The tilting joint of a robot's wrist needs a body that carries the tool's reducer on its nose and encloses a pair of 38 mm mitre gears. Origin: where the tilt axis crosses the tool axis.

On the left, a bearing of 90 mm outside diameter sits from 34.5 to 44.5 mm. The driving cup's boss ends at 31 mm, with a 40 mm spigot, nine M5 threads and a 5 mm dowel on a 30 mm circle. An 8 x 19 x 6 bearing sits inside that, at 24 to 30 mm. On the right, a flanged journal seats at 40 mm, with a 50 mm spigot and six M4 screws on 61 mm. The tool reducer seats 62 mm forward, with a 64 mm spigot 14 mm long and eight M3 screws on 75 mm.

The fork's cheeks stand at ±46 mm and its rear wall at 124 mm. At the joint's zero, a 6 mm wide gauge enters a notch in the left cheek's underside and another in the body, straight below the tilt axis. Tilt torque is 45 N m at rest and 137 N m at peak. The gears run in grease. 1,000 a year.

Two crossing drums follow directly from the neighbours: one along the tilt axis, 80 mm across and widened to 100 mm round the large bearing, and a nose of 86 mm. This leaves 5 mm of wall round the bearing and 1.5 mm to the left cheek.

The body hangs at the end of the arm, so it is aluminium. A356 is sand cast round one core, which forms the gear room and the opening to the nose; milling this from solid would turn most of the block into chips.

An 8 mm web closes the left of the gear room. The cup bolts to it from inside with nine M5 screws. A dowel in a radial slot sets its angle and backs up the screws' friction, since 137 N m at a 15 mm radius is 9.1 kN. The small bearing sits in the same web.

The seats for the large bearing and the cup open to the same side, so both are bored in one set-up and stay concentric. A tapped M10 x 1 port at the rear lets grease in.

The model, in CadQuery:

```python
"""Tilt body."""

import cadquery as cq

LEAD_IN = 0.5
PLAY = 0.04  # of the dowel across its slot
GRIP = 0.01  # of a bearing's ring on its seat: m5 and M7
PITCH = {3: 0.5, 4: 0.7, 5: 0.8, 6: 1, 8: 1.25, 10: 1.5, 12: 1.75}
CLEARANCE = {3: 3.4, 4: 4.5, 5: 5.5, 6: 6.6, 8: 9, 10: 11, 12: 13.5}
DRILL_POINT = 0.3  # height of a 118 degree point, in diameters

DOWEL_D, DOWEL_DEPTH, DOWEL_SLOT = 5, 5, 0.5  # half of it stands in each piece; its slot lets it go so far in and out

# reducer 5: circular spline, cup and wave generator, with no bearing of their own
REDUCER_5_FLANGE, REDUCER_5_OUTPUT, REDUCER_5_FACE = 10, 40, 34
REDUCER_5_OUT_CIRCLE, REDUCER_5_OUT_COUNT, REDUCER_5_OUT_SCREW = 30, 10, 5

REDUCER_6_CIRCLE, REDUCER_6_COUNT, REDUCER_6_SCREW = 75, 8, 3
REDUCER_6_BODY, REDUCER_6_DEPTH = 64, 14

NOTCH_WIDTH = 6
NOTCH_DEPTH = 1.5

SPINDLE_SEAT = 53
TILT_HALF, TILT_HUB, TILT_NOSE, TILT_BORE = 40, 80, 86, 50
SPLINE_SEAT = SPINDLE_SEAT + 2  # axis 5's drive is measured from the middle toward -y
SPLINE_BACK = SPLINE_SEAT + REDUCER_5_FLANGE
TILT_SEAT, TILT_FLOOR = REDUCER_5_FACE - SPLINE_BACK, -23
TILT_BEARING, PILOT_BEARING = (70, 90, 10), (8, 19, 6)  # 6814 and 698
TILT_BEARING_AT, TILT_RIM = 34.5, 100
TILT_LEFT = TILT_BEARING_AT + TILT_BEARING[2]
REDUCER_6_SEAT = 62
GREASE_6_SEAT = 37  # the plug of the mitre gears' room
ROOM_6 = 42  # bore of the mitre gears' room


def tapped(d, depth):
    """A cutter for a blind tapped hole, from its mouth at the origin along +z."""
    drill = round(d - PITCH[d], 1)
    drilled = depth + 3 * PITCH[d]
    return (
        cq.Workplane("XZ")
        .polyline([
            (0, 0), (d / 2, 0), (d / 2, depth), (drill / 2, depth),
            (drill / 2, drilled), (0, drilled + DRILL_POINT * drill),
        ])
        .close()
        .revolve(360, (0, 0), (0, 1))
        .val()
    )


# hub along y, with the rim of the tilt bearing
hub = (
    cq.Workplane("YZ")
    .polyline([
        (-TILT_LEFT, 0), (-TILT_LEFT, TILT_RIM / 2), (-28, TILT_RIM / 2),
        (-18, TILT_HUB / 2), (TILT_HALF + 4, TILT_HUB / 2), (TILT_HALF + 4, 0),
    ])
    .close()
    .revolve(360, (0, 0), (1, 0))
    .edges("%CIRCLE and (not <Y) and (not >Y)")
    .fillet(6)
)

# nose toward -x
nose = (
    cq.Workplane("XZ")
    .polyline([
        (-REDUCER_6_SEAT, 0), (-REDUCER_6_SEAT, TILT_NOSE / 2),
        (-34, TILT_NOSE / 2), (-8, 34), (-8, 0),
    ])
    .close()
    .revolve(360, (0, 0), (1, 0))
    .edges("%CIRCLE and (not <X) and (not >X)")
    .fillet(20)
)

right_side = cq.Workplane("XZ", origin=(0, TILT_HALF, 0))
left_side = cq.Workplane("XZ", origin=(0, -TILT_LEFT, 0))
reducer_5_seat = cq.Workplane("XZ", origin=(0, TILT_SEAT, 0))
nose_end = cq.Workplane("YZ", origin=(-REDUCER_6_SEAT, 0, 0))
plug_seat = cq.Workplane("YZ", origin=(GREASE_6_SEAT, 0, 0))

# right side, faced across hub and nose
body = hub.union(nose).cut(right_side.rect(150, 150).extrude(-5))

# bores along y
bearing_r = (TILT_BEARING[1] - GRIP) / 2
relief_r = (TILT_BEARING[1] - 5) / 2
relief_end = 1 - TILT_BEARING_AT
output_r = REDUCER_5_OUTPUT / 2
pilot_r = PILOT_BEARING[1] / 2
trunnion_r = TILT_BORE / 2
body = body.cut(
    cq.Workplane("YZ")
    .polyline([
        (-TILT_LEFT, 0),
        # tilt bearing pilot
        (-TILT_LEFT, bearing_r + LEAD_IN), (-TILT_LEFT + LEAD_IN, bearing_r), (-TILT_BEARING_AT, bearing_r),
        # inner ring relief
        (-TILT_BEARING_AT, relief_r), (relief_end, relief_r),
        # reducer 5 pilot
        (relief_end, output_r + LEAD_IN), (relief_end + LEAD_IN, output_r), (TILT_SEAT, output_r),
        # pilot bearing seat
        (TILT_SEAT, pilot_r), (TILT_FLOOR, pilot_r),
        # trunnion pilot
        (TILT_FLOOR, trunnion_r), (TILT_HALF - LEAD_IN, trunnion_r), (TILT_HALF, trunnion_r + LEAD_IN),
        (TILT_HALF, 0),
    ])
    .close()
    .revolve(360, (0, 0), (1, 0))
)

# reducer 6 pilot and the mitre gears' room
body_r = REDUCER_6_BODY / 2
pilot_end = REDUCER_6_DEPTH + 1 - REDUCER_6_SEAT
body = body.cut(
    cq.Workplane("XZ")
    .polyline([
        (-REDUCER_6_SEAT, 0),
        (-REDUCER_6_SEAT, body_r + LEAD_IN), (-REDUCER_6_SEAT + LEAD_IN, body_r), (pilot_end, body_r),
        (pilot_end, ROOM_6 / 2), (0, ROOM_6 / 2),
        (0, 0),
    ])
    .close()
    .revolve(360, (0, 0), (1, 0))
)

# trunnion screws
trunnion_screw = tapped(4, 10)
body = body.cut(
    right_side.polarArray(61 / 2, 30, 360, 6)
    .eachpoint(lambda loc: trunnion_screw.moved(loc), useLocalCoordinates=True)
)

# reducer 5 screws; the first place, toward -x, takes the dowel
step = 360 / REDUCER_5_OUT_COUNT
body = body.cut(
    reducer_5_seat
    .polarArray(REDUCER_5_OUT_CIRCLE / 2, 180 + step, 360 - 2 * step, REDUCER_5_OUT_COUNT - 1)
    .circle(CLEARANCE[REDUCER_5_OUT_SCREW] / 2)
    .extrude(TILT_SEAT - TILT_FLOOR)
)

# The pilot centres the link; the dowel, in a radial slot, clocks it and backs up the screws' friction.
body = body.cut(
    reducer_5_seat.center(-REDUCER_5_OUT_CIRCLE / 2, 0)
    .slot2D(2 * DOWEL_SLOT + DOWEL_D + PLAY, DOWEL_D + PLAY)
    .extrude(-1.2 * DOWEL_DEPTH)
)

# zero notch
body = body.cut(
    left_side.center(0, NOTCH_DEPTH - NOTCH_WIDTH - TILT_RIM / 2)
    .slot2D(2 * NOTCH_WIDTH, NOTCH_WIDTH, 90)
    .extrude(-6)
)

# reducer 6 screws
reducer_6_screw = tapped(REDUCER_6_SCREW, 9)
body = body.cut(
    nose_end.polarArray(REDUCER_6_CIRCLE / 2, 180 / REDUCER_6_COUNT, 360, REDUCER_6_COUNT)
    .eachpoint(lambda loc: reducer_6_screw.moved(loc), useLocalCoordinates=True)
)

# plug seat and grease port
body = body.cut(plug_seat.circle(18 / 2).extrude(TILT_HUB / 2 + 1 - GREASE_6_SEAT))
body = body.cut(plug_seat.circle(10 / 2).extrude(TILT_BORE / 2 - 1 - GREASE_6_SEAT))

result = body
```
